A small underwater robot looks out through a round port in its nose; the same port at the tail is closed by an identical piece. Four a year are needed.

All depths are from the port's outer face.
- Port: bore 19 mm to 4.5 deep, narrowing to 18 mm by 5.4 deep, then 18 mm to a floor at 12.5, with a 13 mm hole through it.
- An M3 nylon set screw enters the port from the side, 2.5 deep.
- Camera unit, 12.8 mm across, from 9.8 deep to 0.5 mm ahead of the face. Its 17 mm round board lies behind it, from 10 deep.
- The camera must be turned level after fitting, then locked.
- Outside there is room for 24 mm diameter and 3 mm height.
- 10 m of water outside; up to 0.5 bar from inside.

It must be clear, hold 0.1 MPa and turn before it is locked, so a turned acrylic plug with a polished pane suits it.

A 22 mm rim bears on the port's face and takes the water's push, 0.1 × π/4 × 18² = 25 N. The plug is 17.9 mm, with a groove for a 1.5 mm O-ring squeezed to 1.2. From behind, a 13 mm hollow takes the camera right up to the pane and leaves that 2 mm thick. Even with a freely supported edge, its stress is about 1.24 × 0.1 × 6.5²/2² = 1.3 MPa.

A neck 3.2 mm wide runs all round at the set screw's depth. The screw therefore holds the window at any angle, and against 13 N from inside at 0.5 bar. The thinnest wall, under the O-ring, is 1.3 mm.

The model, in CadQuery:

```python
"""Window. The camera's window at the nose, and the blank for the same port at the tail.

z points out of the port, whose outer face lies at z = 27."""

import cadquery as cq

NOSE_FACE = 27
GROOVE_W = 2
GROOVE_DEEP = 1.2
EYE_MOUTH = 19
EYE_BORE = 18
EYE_LOCK = 24.5
WINDOW_D, WINDOW_RIM, WINDOW_FROM, WINDOW_SEAL, WINDOW_NECK, WINDOW_HOLLOW, WINDOW_HOLLOW_TO = 22, 2.5, 17, 19.2, 16, 13, 27.5


def half_section(profile):
    """The closed outline of a profile of (diameter, z) points, to revolve about z."""
    return cq.Workplane("XZ").polyline([(d / 2, z) for d, z in profile]).close()


def gland(d, root, middle, wide):
    """Profile points of a groove in the diameter d, with z rising."""
    return [(d, middle - wide / 2), (root, middle - wide / 2), (root, middle + wide / 2), (d, middle + wide / 2)]


WINDOW_TOP = NOSE_FACE + WINDOW_RIM
WINDOW_PLUG_D = EYE_BORE - 0.1
WINDOW_GROOVE_D = EYE_BORE - 2 * GROOVE_DEEP
WINDOW_NECK_W = 3.2

neck_from, neck_to = EYE_LOCK - WINDOW_NECK_W / 2, EYE_LOCK + WINDOW_NECK_W / 2
window = half_section([(0, WINDOW_HOLLOW_TO), (WINDOW_HOLLOW, WINDOW_HOLLOW_TO), (WINDOW_HOLLOW, WINDOW_FROM), (WINDOW_PLUG_D - 0.6, WINDOW_FROM),
                       (WINDOW_PLUG_D, WINDOW_FROM + 0.3), *gland(WINDOW_PLUG_D, WINDOW_GROOVE_D, WINDOW_SEAL, GROOVE_W),
                       (WINDOW_PLUG_D, neck_from), (WINDOW_NECK, neck_from), (WINDOW_NECK, neck_to), (EYE_MOUTH - 0.1, neck_to), (EYE_MOUTH - 0.1, NOSE_FACE),
                       (WINDOW_D, NOSE_FACE), (WINDOW_D, WINDOW_TOP), (0, WINDOW_TOP)]).revolve(360, (0, 0), (0, 1))

result = window
```
